Mount for a drone's laser height sensor, 200 a year. Datum: the tray's underside, midway between the two front battery posts; x forward, y left, z up, in mm.

Screws: M3, up through your part and the 1.5 mm tray at (0, ±27). They also help to carry the battery, so they must stay tight.

Sensor: 42 x 15 x 16, looking straight down. Its body is 30 wide, and its 2 mm thick ears have holes 36 apart. The lead leaves its back and rises ahead of the tray's edge, which is at x = 4.5. The sensor hangs low at the front and needs shielding from knocks at its ends.

A 3.6 mm camera cable passes on the right at about (-20, -33, -19) and must be tied there. Another bracket's side walls, at y = ±26.5 to ±29, begin at x = 7; between them it begins at x = 16.

A 3 mm flange, 9 x 64 mm, lies across the two posts. Metal sleeves in its 5 mm holes take the screws' clamping force, so it doesn't relax in the nylon.

Two blocks carry the sensor's ears 8.5 mm below the tray, with 1.8 mm pilot holes for thread-forming screws. Between them a 28 mm gap stays open for the lead, which rises ahead of the flange. Outside the ears, cheeks 1.4 mm thick run down to a blunt point 6 mm below the sensor's face, so a knock from the side or from below meets them first. They stand 42.8 mm apart, which leaves 0.4 mm at each end of the sensor.

For the cable, a 6.4 mm square peg drops from an arm at the right rear. Its round toe, 5 mm thick, points backward at z = -19, and a cable tie goes round both. PA12 sintering makes the peg, toe and cheeks in one piece.

The model, in FreeCAD:

```python
"""Range hanger. Hangs on the screws of the two front battery posts; the depth camera's cable is tied to the toe of its peg.
The finished part's origin is the datum under the tray; RANGE_AT, RANGE_CHEEK and GUIDE_AT count from the drone's centre, at floor level."""

import FreeCAD as App
import Part
from FreeCAD import Vector
import math

LIMITER_D, LIMITER_L = 5, 3  # a metal sleeve wherever a screw that carries motor or battery passes through nylon
PILOT_22 = 1.8
PLATE_T = 2
ARM_Z = 159
SPACER_H = 5
LOWER_Z = ARM_Z - SPACER_H - PLATE_T
POST_L = 55
POST_X, POST_Y = 55, 27
TRAY_T = 1.5
TRAY_TOP = LOWER_Z - POST_L
TRAY_Z = TRAY_TOP - TRAY_T
HANGER_T, HANGER_W = LIMITER_L, 64
RANGE_AT = (58.5, 87)  # the middle of its back; it looks straight down between two pointed cheeks
RANGE_CHEEK, RANGE_CHEEK_T = [(47, 79, 2), (56, 64, 2), (69, 72, 2), (65, 87, 0)], 1.4  # x, z, corner radius
RANGE_W = 42
RANGE_BODY_W = 30
RANGE_PITCH = 36
GUIDE_AT, GUIDE_PEG, GUIDE_SIZE, GUIDE_L, GUIDE_TOE = (40, -28.5), 6.4, 5, 19, 8


def rounded_polygon(corners):
    """A polygon through (x, z, radius) with each corner rounded."""
    points = [Vector(x, 0, z) for x, z, _ in corners]
    bends = []
    for i, (_, _, radius) in enumerate(corners):
        corner = points[i]
        if not radius:
            bends.append((corner, corner, corner))
            continue
        before = (points[i - 1] - corner).normalize()
        after = (points[(i + 1) % len(points)] - corner).normalize()
        half = before.getAngle(after) / 2
        setback = radius / math.tan(half)
        middle = corner + (before + after).normalize() * (radius / math.sin(half) - radius)
        bends.append((corner + before * setback, middle, corner + after * setback))
    edges = []
    for i, (start, middle, end) in enumerate(bends):
        edges.append(Part.LineSegment(bends[i - 1][2], start).toShape())
        if corners[i][2]:
            edges.append(Part.Arc(start, middle, end).toShape())
    return Part.Face(Part.Wire(edges))


def range_place():
    """The middle of the range sensor's back, z the way it looks."""
    return App.Placement(Vector(RANGE_AT[0], 0, RANGE_AT[1]), App.Rotation(Vector(0, 1, 0), 180))


here = App.Placement(Vector(-POST_X, 0, -TRAY_Z), App.Rotation())
sensor = (here * range_place()).toMatrix()
back, front = RANGE_CHEEK[0][0], RANGE_CHEEK[-1][0]
cheek = rounded_polygon([(back, TRAY_Z, 0), *RANGE_CHEEK, (front, TRAY_Z, 0)]).translated(here.Base)
rear, room = GUIDE_AT[0] - POST_X - GUIDE_PEG / 2, RANGE_W + 0.8

half_width = room / 2 + RANGE_CHEEK_T
hanger = cheek.translated(Vector(0, -half_width, 0)).extrude(Vector(0, 2 * half_width, 0))
for width, z in ((room, 0), (RANGE_BODY_W - 2, -RANGE_W)):
    space = Part.makeBox(RANGE_W, width, RANGE_W, Vector(-RANGE_W / 2, -width / 2, z))
    hanger = hanger.cut(space.transformed(sensor))

bar_w = 2 * LIMITER_D - 1
bar = Part.makeBox(bar_w, HANGER_W, HANGER_T, Vector(-bar_w / 2, -HANGER_W / 2, -HANGER_T))
bar = bar.makeFillet(3, [e for e in bar.Edges if abs(e.Length - HANGER_T) < 1e-6])
arm = Part.makeBox(-rear, GUIDE_PEG, HANGER_T, Vector(rear, GUIDE_AT[1] - GUIDE_PEG / 2, -HANGER_T))
peg_l = GUIDE_L + GUIDE_PEG / 2
peg = Part.makeBox(GUIDE_PEG, GUIDE_PEG, peg_l, Vector(rear, GUIDE_AT[1] - GUIDE_PEG / 2, -peg_l))
toe = Part.makeCylinder(
    GUIDE_SIZE / 2, GUIDE_TOE, Vector(GUIDE_AT[0] - POST_X, GUIDE_AT[1], -GUIDE_L), Vector(-1, 0, 0)
)
hanger = hanger.multiFuse([bar, arm, peg, toe]).removeSplitter()

for side in (1, -1):
    hanger = hanger.cut(Part.makeCylinder(LIMITER_D / 2, HANGER_T, Vector(0, side * POST_Y, -HANGER_T)))
    pilot = Part.makeCylinder(PILOT_22 / 2, 6, Vector(0, side * RANGE_PITCH / 2, -6))
    hanger = hanger.cut(pilot.transformed(sensor))

result = hanger.removeSplitter()
Part.show(result)
```
